Background: in a four-step toy gearbox this gear links the second step to the output wheel and carries the highest tooth force. 50,000 a year, running in grease.

Interfaces in mm, z along its axis:

- Bearing: a fixed steel pin, 1.5 diameter. A post beside it, 2.4 across and 2.15 off the axis, ends at z = −3.1 and carries the gear. The upper boss ends at z = 6.0.
- Input: an acetal pinion, 8 teeth, module 0.5, shifted +0.35, at 7.75 centres, z = −3.5 to −0.8. Reduction 2.875 to 1.
- Output: an acetal wheel, 37 teeth, module 0.5, shifted −0.35, at 11.25 centres, z = −0.7 to 5.6. Reduction 4.625 to 1.
- Another wheel turns below z = −3.5.
- The output wheel's hub leaves a radius of 6.3.
- Torque on this gear at a stall: 24 mN m.

At a stall the output teeth see 24 / 2 = 12 N, so the pinion gets all the width there is. It runs from the wheel's upper face at z = −1.4 up to 5.8 and covers the whole 6.3 mm of the output wheel. With a form factor of 0.3 the root stress is 12 / (6.3 × 0.5 × 0.3) = 13 MPa.

The pinion has 8 teeth, from 37 / 4.625, shifted outward by 0.35 of a module to limit undercut. The input wheel has 8 × 2.875 = 23 teeth and is 1.5 mm wide. Its tip radius of 6.13 mm just clears the output hub.

Both mates are acetal, so this gear is PA6. One injection moulding joins wheel and pinion, with nothing to slip between them.

The gear's lower face, at z = −2.9, lies 0.6 mm above the wheel below, or 0.4 mm when the gear rests on its post. The 1.7 mm bore runs through the full 8.7 mm and holds the gear upright. The gate's scar is sunk 0.4 mm into the wheel's lower face.

The part in FreeCAD (millimetres):

```python
"""Third gear."""

import math

import FreeCAD as App
import Part
from FreeCAD import Vector

PRESSURE_ANGLE = 20
PLAY = 0.2
FINE_MODULE, FINE_BACKLASH, FINE_SHIFT = 0.5, 0.1, 0.35
PINION_TEETH = 8
THIRD_TEETH = 23
PINION_ADDENDUM, WHEEL_ADDENDUM = 0.9, 1.1  # contact ratio of the spur stages 1.24, and 1.04 with all the play of the bores taken up
GEAR_PIN_D = 1.5
GATE_WELL, GATE_DEEP, GATE_R = 1.6, 0.4, 4  # each gear's gate scar lies sunk in a well
STACK_FROM = -5
STACK_TO = 5.8
WHEEL_WIDE = 1.5
WHEEL_GAP = 0.6
THIRD_FROM = STACK_FROM + WHEEL_WIDE + WHEEL_GAP


def half_tooth(radius, teeth, module, shift, backlash):
    """Half the angle, in radians, that an involute tooth covers at a radius."""
    pressure = math.radians(PRESSURE_ANGLE)
    roll = math.acos(min(1, module * teeth / 2 * math.cos(pressure) / radius))
    thickness = module * (math.pi / 2 + 2 * shift * math.tan(pressure)) - backlash / 2
    return thickness / (module * teeth) + math.tan(pressure) - pressure - math.tan(roll) + roll


def gear_outline(teeth, module, shift, addendum, backlash):
    """Involute teeth, the first on +X."""
    root, tip = (module * (teeth / 2 + shift + high) for high in (-1.25, addendum))
    start = module * teeth / 2 * math.cos(math.radians(PRESSURE_ANGLE))
    middle = start + 0.45 * (tip - start)

    def point(tooth, side, radius):
        angle = 2 * math.pi * tooth / teeth + side * half_tooth(radius, teeth, module, shift, backlash)
        return Vector(radius * math.cos(angle), radius * math.sin(angle), 0)

    edges = []
    for k in range(teeth):
        curves = [
            # radial flanks under the base circle
            Part.LineSegment(point(k, -1, root), point(k, -1, start)),
            Part.Arc(point(k, -1, start), point(k, -1, middle), point(k, -1, tip)),
            Part.Arc(point(k, -1, tip), point(k, 0, tip), point(k, 1, tip)),
            Part.Arc(point(k, 1, tip), point(k, 1, middle), point(k, 1, start)),
            Part.LineSegment(point(k, 1, start), point(k, 1, root)),
            Part.Arc(point(k, 1, root), point(k + 0.5, 0, root), point(k + 1, -1, root)),
        ]
        edges += [curve.toShape() for curve in curves]
    return Part.Face(Part.Wire(edges))


def fine_pinion():
    return gear_outline(PINION_TEETH, FINE_MODULE, FINE_SHIFT, PINION_ADDENDUM, FINE_BACKLASH)


def fine_wheel(teeth):
    return gear_outline(teeth, FINE_MODULE, -FINE_SHIFT, WHEEL_ADDENDUM, FINE_BACKLASH)


def running_bore(start, end=STACK_TO):
    bore = (GEAR_PIN_D + PLAY) / 2
    hole = Part.makeCylinder(bore, end - 0.3 - start, Vector(0, 0, start))
    return hole.fuse(Part.makeCone(bore, bore + 0.15, 0.3, Vector(0, 0, end - 0.3)))


def gate_well(radius, face):
    """The well round the gate, in the gear's end face at that z."""
    floor = GATE_WELL / 2 - GATE_DEEP * math.tan(math.radians(15))
    inward = Vector(0, 0, -math.copysign(1, face))
    return Part.makeCone(GATE_WELL / 2, floor, GATE_DEEP, Vector(radius, 0, face), inward)


wheel = fine_wheel(THIRD_TEETH).extrude(Vector(0, 0, WHEEL_WIDE))
wheel.translate(Vector(0, 0, THIRD_FROM))
pinion = fine_pinion().extrude(Vector(0, 0, STACK_TO - THIRD_FROM - WHEEL_WIDE))
pinion.translate(Vector(0, 0, THIRD_FROM + WHEEL_WIDE))

gear = wheel.fuse(pinion).removeSplitter()
gear = gear.cut(running_bore(THIRD_FROM))
gear = gear.cut(gate_well(GATE_R, THIRD_FROM))

result = gear.removeSplitter()
Part.show(result)
```
